Four stainless M6 screws hold a thruster to a 25 mm plastic beam, and they are turned from the thruster's side. We need the part that receives them on the beam's far face.

Datum: the middle of the screw pattern. The screws sit at ±40 mm across and ±19 mm up and down. Each arrives inside a 10 mm stainless steel sleeve that ends flush with the beam and must bear on your part. The screws reach 15 mm past the beam's face and are tightened to 6 N m, about 5 kN each. The thruster's push adds some 270 N to a screw.

A lifting eye's M8 nut on a 24 mm washer sits at the centre and stands 14 mm proud; another sits 48 mm above it. The beam is at least 120 mm wide here, and the hull's floor is 33 mm below the datum.

The place floods with sea water. Yearly need: 40.

Nobody can hold four loose nuts behind the beam while turning screws in front, so one plate carries all four threads. It is 96 x 60 mm, cut by laser from 8 mm 6061. The M6 holes are then drilled and tapped in a jig, because they need better position and finish than the laser gives. Eight millimetres is 1.3 times the screw's diameter, enough thread in aluminium for 5 kN.

The lifting eye's nut stands right in the middle, so I cut a 62 x 38 mm window. That leaves 7 mm above and below the washer for the edge of a socket. The plate's top edge stays 6 mm under the second washer, and its lower edge 3 mm above the hull's floor. The side bars are 17 mm wide, so each sleeve lands fully on metal. Black anodising protects the open faces in the flooded hull, but not the threads and the sleeves' seats: the stainless steel scratches through it there, and sea water then eats the bare aluminium. So the screws go in with thread lock, which fills the threads, the sleeves' ends get a corrosion-inhibiting jointing paste, and both places are looked at whenever the thruster comes off.

The part in FreeCAD (millimetres):

```python
"""Backing plate."""

import FreeCAD as App
import Part
from FreeCAD import Vector

SIDES = (1, -1)
PLATE = (96, 60, 5)
PLATE_SCREWS = (80, 38)
BACKING_T = 8


def corners_of(width, height):
    return [(a * width / 2, b * height / 2) for a in SIDES for b in SIDES]


def rounded_box(width, height, thickness, radius):
    box = Part.makeBox(width, height, thickness, Vector(-width / 2, -height / 2, 0))
    upright = [e for e in box.Edges if e.BoundBox.ZLength > thickness / 2]
    return box.makeFillet(radius, upright)


BACKING_PLATE_HOLES = [Part.makeCylinder(6 / 2, BACKING_T, Vector(*p, 0)) for p in corners_of(*PLATE_SCREWS)]

plate = rounded_box(*PLATE[:2], BACKING_T, 8)
window = rounded_box(PLATE[0] - 34, PLATE[1] - 22, BACKING_T, 8)
plate = plate.cut([window] + BACKING_PLATE_HOLES)

result = plate
Part.show(result)
```
